- Moving arm of an open knife switch that children work with a finger; it carries up to 40 mA.
- Datum: its pivot, a 3 mm rivet barrel on a flat plastic wall. A 6 mm spring washer presses the arm to the wall with 40 N.
- Seen facing the wall, it swings from 30° right of upright (open) to 60° left of upright (shut).
- Shut: its lower edge lands on a straight plastic edge, 3.25 mm from the arm's centre line and 6.2 to 13.3 mm from the pivot. A sprung finger, set 0.35 mm off the wall, grips the arm up to 9.7 mm from the pivot.
- Open: a plastic block stands 2.5 mm beside the pivot on the shut side, from 2.6 mm below it downward. Its face is upright within 1°.
- Friction at the pivot is about 45 N mm; moving the tip should take 1 to 5 N.
- It bears 10 N at the tip against either stop.
- 20,000 a year.

Friction of 45 N mm over a reach of 28 mm needs 1.6 N at the very tip, within the range. The arm is 6.5 mm wide, so its edge runs 3.25 mm from the centre line and lands flat on the shut stop.

It is stamped from soft DC01 steel, 0.6 mm thick, and nickel-plated after forming. That is 0.25 mm more than the gap behind the finger, so the finger grips it.

A heel 4 mm wide hangs 6.6 mm below the pivot. It is set at an angle to the arm, so it lies flat on the block when the switch is open. There 10 × 28/6.6 = 42 N bends the heel where it leaves the arm's round end, 3.7 mm from its tip: about 100 MPa, below the steel's yield. Against the shut stop it is about 35 MPa.

An embossed rib, 0.4 mm high, stiffens the arm from 11 to 23 mm. It starts beyond washer and finger, which both need a flat face.

CAD program (OpenSCAD, mm):

```openscad
// Blade.

$fn = 96;

DRAFT = 1;
EYELET_HOLE = 3.2;
BLADE_T = 0.6;
BLADE_W = 6.5;
BLADE_L = 28;
BLADE_OPEN = -30;
BLADE_R = 0.4;
RIB_FROM = 11;
RIB_TO = 23;
RIB_W = 2.5;
RIB_H = 0.4;
RIB_R = 0.3;
// hangs plumb when the blade is fully open
HEEL_X = 2.5;
HEEL_W = 4;
HEEL_L = 6.6;

eps = 0.01;

module heel() {
    rotate(DRAFT - BLADE_OPEN)
        translate([-HEEL_X, -HEEL_L])
            square([HEEL_W, HEEL_L]);
}

module blade() {
    linear_extrude(BLADE_T)
        offset(r = -BLADE_R) offset(delta = BLADE_R)
            offset(r = BLADE_R) offset(delta = -BLADE_R) {
                hull()
                    for (y = [0, BLADE_L - BLADE_W / 2])
                        translate([0, y]) circle(d = BLADE_W);
                heel();
            }
}

// half section of the rib: 45 degree flank, rounded at crest and foot
module rib_profile() {
    t = RIB_R * tan(22.5);
    crest = RIB_W / 2 - t;
    foot = RIB_W / 2 + RIB_H + t;
    polygon(concat(
        [[0, -eps], [0, RIB_H]],
        [for (a = [90:-5:45])
            [crest + RIB_R * cos(a), RIB_H - RIB_R + RIB_R * sin(a)]],
        [for (a = [225:5:270])
            [foot + RIB_R * cos(a), RIB_R + RIB_R * sin(a)]],
        [[foot, -eps]]
    ));
}

// stiffening rib
module rib() {
    for (y = [RIB_FROM + RIB_W / 2, RIB_TO - RIB_W / 2])
        translate([0, y, 0])
            rotate_extrude() rib_profile();
    translate([0, RIB_TO - RIB_W / 2, 0])
        rotate([90, 0, 0])
            linear_extrude(RIB_TO - RIB_FROM - RIB_W) {
                rib_profile();
                mirror([1, 0]) rib_profile();
            }
}

difference() {
    union() {
        blade();
        translate([0, 0, BLADE_T]) rib();
    }
    rib();
    translate([0, 0, -eps])
        cylinder(d = EYELET_HOLE, h = BLADE_T + 2 * eps);
}
```
